- Gives a welded vacuum reserve a threaded connection for a water trap, check valve, sensor tube's fitting or drain plug.
- It sits in a 20.3 mm hole in the reserve's wall, which is 3.04 mm mild steel sheet. Datum: the wall's outside.
- Fittings have a G1/4 male thread 9 mm long and a 17 mm hexagon; the water trap has the same thread under a round 20 mm foot. The drain plug has an 18 mm head with a sealing ring.
- The nearest other port is 34 mm away, centre to centre, and both must be welded all round.
- Water collects inside and must be able to run out completely through the drain.
- Vacuum up to 70 kPa. The fittings are tightened with a spanner.
- Eight in each lifter, 1,600 a year.

A 3 mm wall is too thin for a 9 mm thread, so the port is a turned boss in S235, which welds well to the same steel.

The body is 20 mm in diameter and enters the wall by 3 mm. It ends flush with the inside: a longer one would form a rim that holds water back from the drain.

Outside, a 24 mm flange stands 8 mm high. It sets the depth during welding and gives the fillet a clean corner. It is also wide enough for the drain plug's 18 mm head to seal on. Two neighbouring flanges leave 10 mm between them, enough for both welds. The whole port is 11 mm long and takes the full 9 mm thread.

Around the thread 5.4 mm of steel remain in the flange, so a spanner doesn't distort it. The port is drilled in the lathe but tapped only after welding, because the heat would pull a finished thread out of round and it would leak.

The model, in CadQuery:

```python
"""Reserve port."""

import cadquery as cq

PORT = 13.16
PORT_BODY_D, PORT_FLANGE_D, PORT_FLANGE, PORT_L = 20, 24, 8, 11  # flush inside, so that water runs out

# Half the section of a turned piece, from (diameter, z) corners.
RESERVE_PORT_PROFILE = [(PORT, PORT_FLANGE - PORT_L), (PORT_BODY_D - 1, PORT_FLANGE - PORT_L), (PORT_BODY_D, PORT_FLANGE - PORT_L + 0.5), (PORT_BODY_D, 0),
                        (PORT_FLANGE_D, 0), (PORT_FLANGE_D, PORT_FLANGE), (PORT, PORT_FLANGE)]

result = (
    cq.Workplane("XZ")
    .polyline([(d / 2, z) for d, z in RESERVE_PORT_PROFILE])
    .close()
    .revolve(360, (0, 0), (0, 1))
)
```
